A gas spring offsets the weight of a tilting cradle on a machine-tool table. This crank joins the spring to the cradle's spindle and turns with it, 120° each way.

Distances are from the spindle's end face and axis.
- Spindle end: 80 mm across, with a spigot 31.9 mm in diameter and 6 mm long, and six M10 threads on a 56 mm circle.
- Angle encoder: its hub, 96 mm across, sits round the spindle and turns with it. The hub's end is flush with the spindle's end face, give or take a few tenths.
- Spring pivot: 80 mm from the axis, on a line midway between two of the threads.
- Pivot screw: M16 thread 18 mm long; its 20 mm shoulder seats 18 mm from the end face.
- Spring eye: 36 mm across, 15 mm wide, its middle 26 mm from the end face. A 20 mm neck follows it.
- Force: about 3,900 N along the arm when the spring is shortest, less as it extends; at most 275 N m about the spindle.
- Place: under a hood, in damp air.
- Quantity: 50 a year.

The crank is a flat link milled from C45 plate and blackened against the damp. It has a 42 mm radius round the spindle, which covers the 80 mm end face, and tapers to 20 mm round the pivot.

Its back also reaches over the encoder's hub. If the back were flat, a hub that stands out by a tenth would keep the crank off the spindle and take the screws' clamping. So the back has a recess 1 mm deep, from 79 to 98 mm in diameter about the spindle's axis. The arm is still 59 × 14 mm at the recess's outer edge, no weaker than beside the pivot.

The web is 15 mm thick. The spring acts 26 - 7.5 = 18.5 mm off its middle, so when it pushes along the arm it bends the web with 3,900 × 0.0185 = 72 N m. Beside the pivot the section is about 50 × 15 mm, and the stress is 72,000 / 1,875 = 38 MPa.

A 28 mm boss raises the pivot by 3 mm. It gives the screw its full 18 mm of thread. It also holds the spring's neck, which reaches to 16 mm from the spindle's face, 1 mm clear of the web.

A 32 mm bore centres the crank on the spigot. The torque goes through the six screws by friction: 275 / 0.028 / 6 = 1.6 kN each, which a tightened M10 can hold.

CAD program (CadQuery, mm):

```python
"""Balance crank."""

from math import acos, cos, degrees, radians, sin
import cadquery as cq

CRANK_R = 80
CRANK_T = 18
CRANK_WEB = 15
CRANK_CIRCLE = 56
PIVOT_THREAD = 16
CRANK_PILOT = (32, 6)
CRANK_RECESS = (79, 98, 1)  # diameters and depth; clears the encoder's hub
CLEAR = {3: 3.4, 4: 4.5, 5: 5.5, 6: 6.6, 8: 9, 10: 11, 12: 13.5, 16: 17.5}


def polar(r, angle):
    return r * cos(radians(angle)), r * sin(radians(angle))


def link_outline(r0, r1, length):
    """Two circles on x and their outer tangents."""
    angle = degrees(acos((r0 - r1) / length))
    (x0, y0), (x1, y1) = polar(r0, angle), polar(r1, angle)
    return (
        cq.Workplane("XY")
        .moveTo(x0, y0)
        .threePointArc((-r0, 0), (x0, -y0))
        .lineTo(length + x1, -y1)
        .threePointArc((length + r1, 0), (length + x1, y1))
        .close()
    )


boss = cq.Workplane("XY").center(CRANK_R, 0).circle(28 / 2).extrude(CRANK_T)
recess = cq.Workplane("XY").circle(CRANK_RECESS[1] / 2).circle(CRANK_RECESS[0] / 2).extrude(CRANK_RECESS[2])

crank = (
    link_outline(42, 20, CRANK_R)
    .extrude(CRANK_WEB)
    .union(boss)
    .faces(">Z")
    .workplane(origin=(0, 0, 0))
    .hole(CRANK_PILOT[0])
    .polarArray(CRANK_CIRCLE / 2, 30, 360, 6)
    .hole(CLEAR[10])
    .pushPoints([(CRANK_R, 0)])
    .hole(PIVOT_THREAD)
    .edges(cq.selectors.NearestToPointSelector((0, 0, 0)))
    .chamfer(1)
    .cut(recess)
)

result = crank
```
